A robot's turret must turn 180° either way from its zero, yet be stopped soon after. Please design the block that slides between its striker and two crash buffers.

It runs in a straight steel channel on the fixed base. Take heights from the channel's floor and depths from its inner wall. The channel is 56 mm high and 52 mm deep; its roof covers only depths from 23 to 52 mm, and the rest is open above. The buffers, 40 mm across, face each other 124 mm apart, centred 28 mm high and 26 mm deep.

The striker is 24 mm wide, fills depths 0 to 20 mm, and reaches down to 60 mm height. It circles at 188 mm radius and stands over the channel's middle at 180°. The turret's underside is at 80 mm. The push is 45 kN. 300 a year.

The striker passes beside the roof and the buffers sit below it, so the block is L-shaped: a foot under the roof and a tongue up through the opening.

Width decides the travel. With 44 mm, the block moves 40 mm each way, and the striker is 62 − 44 − 12 = 6 mm past the middle when the buffer is met. At 188 mm radius that is 1.8° beyond the 180° asked.

The foot is 55.7 mm high and 51.7 mm deep, which gives 0.3 mm of play both ways. The roof keeps it from tipping out, as the striker pushes well above the buffer. The tongue is 20 mm deep and ends 2 mm under the turret. At its root the push gives 45,000 × 13.3 / (20 × 44² / 6) = 93 MPa. I mill it from heat-treated 42CrMo4, as its faces take blows, and blacken it.

The part in build123d (millimetres):

```python
"""Stop dog. x runs along the channel, y up, with the channel's floor at y = 88, and z is the depth from the block's inner face."""

import math
from typing import NamedTuple
from build123d import *

class Seat(NamedTuple):
    """A round machined recess with its floor at `level`. `opening` is what is open before the cut; a fit gets a lead-in."""
    way: str
    level: float
    centre: tuple
    d: float
    height: float
    opening: float = 0
    fit: bool = False


class Flat(NamedTuple):
    """A machined plane at `level`, inside `corners`. A pocket has walls; any other flat runs out into the air."""
    way: str
    level: float
    corners: list
    height: float
    pocket: bool = False


def rect(u0, u1, v0, v1, r=0):
    return [(u0, v0, r), (u1, v0, r), (u1, v1, r), (u0, v1, r)]


LEAD_IN = 0.5
PITCH = {3: 0.5, 4: 0.7, 5: 0.8, 6: 1, 8: 1.25, 10: 1.5, 12: 1.75, 16: 2, 20: 2.5}
CENTRE = (0, 0)
STOP_PAD_TOP = 144
STRIKER_DEPTH = 20
DOG_HALF = 22
DOG_FLOOR = 88
DOG_TOP = 166
DOG_DEPTH = 52
DOG_PLAY = 0.3
STOP_DOG = rect(-DOG_HALF, DOG_HALF, DOG_FLOOR, DOG_TOP, 2)
STOP_DOG_CUTS = [Flat("+Z", STRIKER_DEPTH, rect(-DOG_HALF - 2, DOG_HALF + 2, STOP_PAD_TOP - DOG_PLAY, STOP_PAD_TOP - DOG_PLAY + 32), DOG_DEPTH - STRIKER_DEPTH)]  # its foot runs under the guide's roof
WAYS = {"+X": (1, 0, 0), "-X": (-1, 0, 0), "+Y": (0, 1, 0), "-Y": (0, -1, 0), "+Z": (0, 0, 1), "-Z": (0, 0, -1)}


def point(way, level, spot):
    u, v = spot[:2]
    return Vector(*{"X": (level, u, v), "Y": (u, level, v), "Z": (u, v, level)}[way[1]])


def facing(way, level, centre=CENTRE):
    """The plane at `level` whose z looks along `way`."""
    return Plane(point(way, level, centre), (0, 1, 0) if way[1] == "X" else (1, 0, 0), WAYS[way])


def segments(corners):
    """A closed outline as (start, end, middle); middle is None on a straight, and lies on the arc of a rounded corner."""
    turns = []
    for k, (u, v, *radius) in enumerate(corners):
        here, r = Vector(u, v), radius[0] if radius else 0
        back, on = ((Vector(*corners[(k + step) % len(corners)][:2]) - here).normalized() for step in (-1, 1))
        half = math.radians(back.get_angle(on)) / 2
        if r > 0:
            run = r / math.tan(half)
            turns.append((here + back * run, here + on * run, here + (back + on).normalized() * (r / math.sin(half) - r)))
        else:
            turns.append((here, here, None))
    found = []
    for turn, following in zip(turns, turns[1:] + turns[:1]):
        if turn[2] is not None:
            found.append(turn)
        if (following[0] - turn[1]).length > 1e-6:
            found.append((turn[1], following[0], None))
    return found


def outline(corners, way="+Z", level=0):
    """The sketch of those corners on a face."""
    place = lambda p: point(way, level, (p.X, p.Y))
    return Face(Wire([Edge.make_line(place(a), place(b)) if m is None else Edge.make_three_point_arc(place(a), place(m), place(b)) for a, b, m in segments(corners)]))


def prism(corners, axis, a, b):
    """The outline drawn out along the axis ("X", "Y" or "Z") from level a to level b."""
    return Solid.extrude(outline(corners, "+" + axis, a), Vector(WAYS["+" + axis]) * (b - a))


def rod(d, axis, a, b, centre=CENTRE):
    return Solid.make_cylinder(d / 2, abs(b - a), facing("+" + axis, min(a, b), centre))


def spun(profile, axis="Z", centre=CENTRE):
    """A profile of (radius, level) turned about the axis."""
    return Solid.revolve(facing("+" + axis, 0, centre) * outline(profile, "+Y"), 360, Axis(point("+" + axis, 0, centre), WAYS["+" + axis]))


def cutter(cut):
    """What a machined feature takes away."""
    axis, out = cut.way[1], sum(WAYS[cut.way])
    if isinstance(cut, Flat):
        return [prism(cut.corners, axis, cut.level, cut.level + out * cut.height)]
    if isinstance(cut, Seat):
        r, top = cut.d / 2, cut.level + out * cut.height
        mouth = [(r, top - out * LEAD_IN), (r + LEAD_IN, top)] if cut.fit else [(r, top)]
        return [spun([(0, cut.level), (r, cut.level), *mouth, (0, top)], axis, cut.centre)]
    r, end = cut.d / 2, cut.level - out * cut.depth
    if cut.kind in ("blind", "dowel"):
        core, floor = (r - PITCH[cut.d] / 2, end - out * 2.5 * PITCH[cut.d]) if cut.kind == "blind" else (r - 0.1, end - out)
        return [spun([(0, cut.level), (r, cut.level), (r, end), (core, end), (core, floor), (0, floor)], axis, spot) for spot in cut.spots]
    return [rod(cut.d, axis, cut.level, end, spot) for spot in cut.spots]


def machine(cuts):
    """Takes faces, seats and holes out of the part that is being built."""
    for cut in cuts:
        add(cutter(cut), mode=Mode.SUBTRACT)


corners = STOP_DOG
thickness = DOG_DEPTH - DOG_PLAY
openings = ()
cuts = STOP_DOG_CUTS

with BuildPart() as piece:
    extrude(outline(corners), thickness, dir=(0, 0, 1))
    for opening in openings:
        extrude(opening, thickness, dir=(0, 0, 1), mode=Mode.SUBTRACT)
    machine(cuts)

result = piece.part
```
